Water and dust must stay out of the encoder on the back of a servo motor, and this cover does that, 40,000 times a year, in air of 40 °C round a hot motor. From the bracket's rear face, a 58 mm round board and its wiring reach 18.5 mm back; four M4 heads, 4.5 mm high, stand on an 83 mm circle 31 degrees off the flats, M3 screws enter at the mirrored places, two of them in recesses 5.4 mm wide and 1.2 deep, and a 2 mm gasket must end at 1.5 mm. A PBT receptacle with a 12.4 x 19.4 mm block, short side along the shaft, a nose 3.2 mm long on the block's bracket side and a collar that is 0.3 mm tight in a 6.5 x 9.5 mm passage before welding sits 39.3 mm above the axis, 14.5 mm back and 16.5 mm to one side; the cover stays within an 80 mm square and 39 mm of length, and M5 screws on a 90 mm circle must pass its corners.

The shape is a thin box with many local features, which one moulding shot gives. I take flame-retardant PBT-GF30, so the PBT receptacle can be welded ultrasonically into its passage, and that joint seals as well.

The outline is 79.2 mm across with 2 mm walls, which thin to 1.7 mm at the four grooves for the M5 screws and under the receptacle's seat. The room reaches 22.5 mm back, 4 mm more than the wiring needs, and a shallow crown brings the rear end to 26.5 mm. Four ears, 7 mm thick, carry the M3 screws. Their feet touch the bracket and stop the gasket at 1.5 mm, so the screws' torque does not set its squeeze. The torque still needs a limit: at the 1.2 N·m that a steel M3 screw bears, its 2 kN would press on the ear with 100 MPa under a 6 mm washer, too much for hot PBT. I drive them to 0.5 N·m, which gives 42 MPa. Two feet have 5.2 mm collars that locate the cover.

Reliefs clear the M4 heads. The mould's halves shut along their lips, so these walls lean 3 degrees where the others lean 0.75. Lobes and ears are cored to keep the wall even. A slide forms the receptacle's level seat and its passage.

The part in build123d (millimetres):

```python
"""Encoder cover. Z = 0 is the bracket's rear face and rearwards is minus; Y is up.
BRACKET_AT and SIGNAL_AT count from the motor's mounting face."""

from math import cos, radians, sin, tan
from build123d import *

MOULD_DRAFT = 0.75
SHUT_DRAFT = 3
CLEAR = {2.5: 2.9, 3: 3.4, 4: 4.5}
FLANGE_T = 8
LAND_H = 2
BODY, LEDGE, LOBE_R, GROOVE_R = 79.4, 25.5, 4.2, 6.3
FRAME_L = 72.2
FRAME_FRONT = -FLANGE_T - LAND_H
FRAME_REAR = FRAME_FRONT - FRAME_L
TIE_PCD, TIE_ANGLE = 83, 31
COVER_M = 3
BRACKET_T = 3.5
BRACKET_AT = FRAME_REAR - BRACKET_T
COVER_W, COVER_L, COVER_WALL, COVER_EDGE = 79.2, 24.5, 2, 1.2
CROWN_D, CROWN_H = 50, 2
GASKET_GAP = 1.5
PILOT_COLLAR_D = 5.2
PILOT_COLLAR_H = 1
SCALLOP_SIDE, SCALLOP_FLOOR, SCALLOP_R, SCALLOP_LIP, SHELF_LIP = 15.8, 30.4, 3, 2.5, 1.5
EAR_T, RELIEF_DEPTH = 7, 8.5
EAR_CORE_AT, EAR_CORE_W, EAR_CORE_L = (30.5, 16), 1.6, 7.2
ROOM_R, LOBE_CORE, LOBE_CORE_AT, LOBE_CORE_SHORT = 8, 7, (19.4, 33.6), 4.5
SIGNAL_AT = -100.2
SIGNAL_Y = 16.5
SIGNAL_SEAT = 39.3
SIGNAL_BLOCK = (12.4, 19.4)
SIGNAL_NOSE = 3.2
PASSAGE = (6.5, 9.5)
PASSAGE_L = 12
UP = (Align.CENTER, Align.CENTER, Align.MIN)
DOWN = (Align.CENTER, Align.CENTER, Align.MAX)


def polar(r, angle):
    return r * cos(radians(angle)), r * sin(radians(angle))


def around(d, count, start):
    return [polar(d / 2, start + k * 360 / count) for k in range(count)]


def turned(points, angle):
    """The points (x, y, ...) turned about the origin."""
    c, s = cos(radians(angle)), sin(radians(angle))
    return [(x * c - y * s, x * s + y * c, *rest) for x, y, *rest in points]


def fourfold(octant):
    """A whole outline from the corners between 0 and 45 degrees."""
    quarter = octant + [(y, x, r) for x, y, r in reversed(octant) if x != y]
    return [p for k in range(4) for p in turned(quarter, 90 * k)]


def rounded(corners, plane=Plane.XY):
    """A sketch from corners (x, y, radius)."""
    with BuildSketch(plane) as sketch:
        Polygon(*[(x, y) for x, y, r in corners], align=None)
        for radius in sorted({r for x, y, r in corners if r}):
            fillet([sketch.vertices().sort_by_distance((x, y, 0))[0] for x, y, r in corners if r == radius], radius)
    return sketch.sketch


def body_corners(width):
    """Eight lobes, and four grooves that clear the mounting screws."""
    grow = (width - BODY) / 2
    return fourfold([(width / 2, LEDGE + grow, LOBE_R + grow), (LEDGE + grow, LEDGE + grow, GROOVE_R - grow)])


COVER_HOLES = around(TIE_PCD, 4, TIE_ANGLE)
COLLAR_HOLES = COVER_HOLES[:2]


def room_corners():
    side, shoulder = SCALLOP_SIDE - COVER_WALL, SCALLOP_FLOOR - COVER_WALL
    return fourfold([(COVER_W / 2 - COVER_WALL, side, 1.5), (shoulder, side, 2), (shoulder, shoulder, ROOM_R)])


def cover_room():
    """The inside of the cover, with the shallow crown at its rear."""
    depth = COVER_L - COVER_WALL
    with BuildPart() as room:
        extrude(rounded(room_corners(), Plane.XY.offset(-GASKET_GAP)), amount=depth - GASKET_GAP, dir=(0, 0, -1), taper=MOULD_DRAFT)
        fillet(room.edges().group_by(Axis.Z)[0], 0.8)
        with Locations((0, 0, -depth)):
            Cone(CROWN_D / 2 - 1 - CROWN_H, CROWN_D / 2 - 1, CROWN_H, align=DOWN)
    return room.part


def lobe_cuts(way, station):
    """Sketches over one lobe of each pair: way 1 the lobes of the cover screws, -1 those of the tie screws."""
    with BuildSketch(Plane.XY.offset(station)) as cuts:
        for k in range(4):
            with Locations(Rot(0, 0, 90 * k) * Pos(SCALLOP_FLOOR + 7, way * (SCALLOP_SIDE + 7))):
                RectangleRounded(14, 14, SCALLOP_R)
    return cuts.sketch


def lips(part, near, far):
    """The straight edges that a lobe cut leaves between two stations, on the flats and in the grooves."""
    edges = [e for e in part.edges() if abs(e.bounding_box().max.Z - near) < 0.05 and e.bounding_box().min.Z < far + 0.05]
    size = lambda e: sorted((abs(e.center().X), abs(e.center().Y)))
    flats = [e for e in edges if size(e)[1] > COVER_W / 2 - 0.5 and abs(size(e)[0] - SCALLOP_SIDE) < 0.5]
    grooves = [e for e in edges if abs(size(e)[1] - SCALLOP_FLOOR) < 0.3 and size(e)[0] > LEDGE - 1]
    return flats, grooves


SIGNAL_PLANE = Plane(origin=(SIGNAL_Y, SIGNAL_SEAT, SIGNAL_AT - BRACKET_AT), x_dir=(0, 0, 1), z_dir=(0, 1, 0))


def cover_window():
    """The receptacle's level seat and the passage under it."""
    with BuildPart() as window:
        with BuildSketch(SIGNAL_PLANE):
            RectangleRounded(*PASSAGE, 1)
        extrude(amount=-PASSAGE_L, taper=MOULD_DRAFT)
        with BuildSketch(SIGNAL_PLANE):
            Rectangle(SIGNAL_BLOCK[0] + 2 * SIGNAL_NOSE + 0.4, SIGNAL_BLOCK[1] + 0.4)
        extrude(amount=2)
    return window.part


def cover_outside():
    rim = Plane.XY.offset(-GASKET_GAP)
    corners = [(x, y, 1.8 if 0 < x < y else r) for x, y, r in body_corners(COVER_W)]  # the lobe under the receptacle is squarer
    with BuildPart() as cover:
        extrude(rounded(corners, rim), amount=COVER_L - GASKET_GAP, dir=(0, 0, -1), taper=MOULD_DRAFT)
        # scallops behind the ears of the cover screws
        extrude(lobe_cuts(1, -COVER_L), amount=COVER_L - EAR_T, taper=MOULD_DRAFT, mode=Mode.SUBTRACT)
        flats, grooves = lips(cover, -EAR_T, -COVER_L)
        fillet(flats, SCALLOP_LIP)
        fillet(lips(cover, -EAR_T, -COVER_L)[1], SHELF_LIP)
        # reliefs round the heads of the tie screws; the mould's halves shut along their lips, so these lean more
        extrude(lobe_cuts(-1, -GASKET_GAP), amount=GASKET_GAP - RELIEF_DEPTH, taper=SHUT_DRAFT, mode=Mode.SUBTRACT)
        flats, grooves = lips(cover, -GASKET_GAP, -RELIEF_DEPTH)
        fillet(flats + grooves, SHELF_LIP)
        fillet(cover.edges().group_by(Axis.Z)[0], COVER_EDGE)
        with Locations((0, 0, -COVER_L)):
            Cone(CROWN_D / 2 - CROWN_H, CROWN_D / 2, CROWN_H, align=DOWN)
        # the ears' feet come down to the bracket beside the gasket
        (x, y), side, ledge = (v + EAR_CORE_W + 0.1 for v in EAR_CORE_AT), COVER_W / 2 - 0.2, LEDGE - 0.3
        for k in range(4):
            extrude(rounded(turned([(x, y, 2), (side, y, 0.6), (side, ledge, LOBE_R - 0.3), (x, ledge, 0.6)], 90 * k), rim), amount=GASKET_GAP, dir=(0, 0, 1))
        with Locations(*COLLAR_HOLES):
            Cone(PILOT_COLLAR_D / 2, PILOT_COLLAR_D / 2 - 0.05, PILOT_COLLAR_H, align=UP)
    return cover.part


with BuildPart() as cover:
    add(cover_outside())
    add(cover_room(), mode=Mode.SUBTRACT)
    add(cover_window(), mode=Mode.SUBTRACT)
    for k in range(4):  # the four full lobes are cored from behind
        depth = COVER_L - RELIEF_DEPTH - COVER_WALL if k else LOBE_CORE_SHORT
        with Locations(Rot(0, 0, 90 * k) * Pos(*LOBE_CORE_AT, -COVER_L)):
            Cone(LOBE_CORE / 2, LOBE_CORE / 2 - depth * tan(radians(MOULD_DRAFT)), depth, align=UP, mode=Mode.SUBTRACT)
    (x, y), w, leg = EAR_CORE_AT, EAR_CORE_W, EAR_CORE_L
    slot = [(x, y, 1.6), (x + leg, y, 0.6), (x + leg, y + w, 0.6), (x + w, y + w, 2), (x + w, y + leg, 0.6), (x, y + leg, 0.6)]
    for k in range(4):  # and the ears from the front
        extrude(rounded(turned(slot, 90 * k), Plane.XY.offset(-GASKET_GAP)), amount=EAR_T - GASKET_GAP - COVER_WALL, dir=(0, 0, -1), taper=MOULD_DRAFT, mode=Mode.SUBTRACT)
    with Locations(*[(x, y, -EAR_T) for x, y in COVER_HOLES]):
        Cone(CLEAR[COVER_M] / 2 - 0.08, CLEAR[COVER_M] / 2 + 0.02, EAR_T + PILOT_COLLAR_H, align=UP, mode=Mode.SUBTRACT)

result = cover.part
```
